A small cross slide draws a gate bolt aside. This part joins its guide, its cylinder and the latch that hangs below.

Datum: centre of the guide block's underside; x to the rear, y along the travel, z up.
- Guide block above: four M3 threads on a 25 mm square, only 4 mm deep.
- Latch unit below, with its flat seat at z = −10: 56 mm wide in y. Four M4 x 30 screws come up through it at x = −30 and 42, y = ±23, and stand 8.5 mm out of its seat.
- Cylinder rod: M6, parallel to y, at x = 35, z = −19. It comes from the −y side and ends at y = −29. The cylinder's nose stops at y = −49.

The cylinder pushes with 120 N, and a jammed bolt resists 135 mm ahead of the datum. Indoors, 30 a year.

The rod pushes 9 mm below the latch's seat, so a flat plate can't catch it. I make an angle: a 10 mm plate, 100 × 69 mm, with a 10 mm cheek down one side to z = −35. The M6 rod screws through the cheek. Its inner face is at y = −29, which clears the latch body by 1 mm; its outer face leaves 10 mm to the cylinder's nose for a lock nut.

A jam twists the part with 120 N × 170 mm = 20 N m. One solid piece has no joint at the corner to slip, so I mill it from a 6061-T6 block, in three set-ups, and paint it.

The latch covers the guide's screws, so their heads must sink. Counterbores 3.4 mm deep put the 3 mm heads 0.4 mm under the seat. An M3 x 10 then enters the guide block 3.4 mm, short of its 4 mm. The M4 threads run through the full 10 mm.

The part in CadQuery (millimetres):

```python
"""Saddle."""

import cadquery as cq

BOTH = (-1, 1)
CLEARANCE = {3: 3.4, 4: 4.5, 5: 5.5, 6: 6.6, 8: 9, 10: 11, 20: 21}
COUNTERBORE = {3: 6.5, 4: 8, 5: 9.5, 6: 11, 8: 15, 10: 18}

SMALL_HOLES = 25
SLIDE_RAIL_X = -335
SLIDE_CYL_ROD = 6  # ISO 6432 cylinders
SADDLE_T = 10
SADDLE_X = (-380, -280)
SADDLE_Y = (-39, 30)
CHEEK_H = 35
SADDLE_SINK = 3.4  # DIN 974: the heads lie 0.4 under the latch cylinder's seat, and the tips stay 0.6 off the block's floor
TABLE_SCREW_X = (-365, -293)
TABLE_SCREW_Y = 23
SLIDE_X = -300
SLIDE_DROP = 19

span = tuple(x - SLIDE_RAIL_X for x in SADDLE_X)
underside = cq.Workplane(cq.Plane(origin=(0, 0, -SADDLE_T), xDir=(1, 0, 0), normal=(0, 0, -1)))
cheek_face = cq.Workplane("XZ", origin=(0, SADDLE_Y[0], 0))

# The plate and its cheek
piece = (
    cq.Workplane("YZ", origin=(span[0], 0, 0))
    .polyline([
        (SADDLE_Y[0], 0),
        (SADDLE_Y[0], -CHEEK_H),
        (SADDLE_Y[0] + SADDLE_T, -CHEEK_H),
        (SADDLE_Y[0] + SADDLE_T, -SADDLE_T),
        (SADDLE_Y[1], -SADDLE_T),
        (SADDLE_Y[1], 0),
    ])
    .close()
    .extrude(span[1] - span[0])
)

# Saddle bolts, with their heads sunk in the underside
piece = (
    piece.copyWorkplane(underside)
    .rarray(SMALL_HOLES, SMALL_HOLES, 2, 2)
    .cboreHole(CLEARANCE[3], COUNTERBORE[3], SADDLE_SINK, SADDLE_T)
)

# M4 table screws
piece = (
    piece.copyWorkplane(underside)
    .pushPoints([(x - SLIDE_RAIL_X, j * TABLE_SCREW_Y) for x in TABLE_SCREW_X for j in BOTH])
    .hole(4, SADDLE_T)
)

# The slide cylinder's rod, through the cheek
piece = (
    piece.copyWorkplane(cheek_face)
    .pushPoints([(SLIDE_X - SLIDE_RAIL_X, -SLIDE_DROP)])
    .hole(SLIDE_CYL_ROD, SADDLE_T)
)

result = piece
```
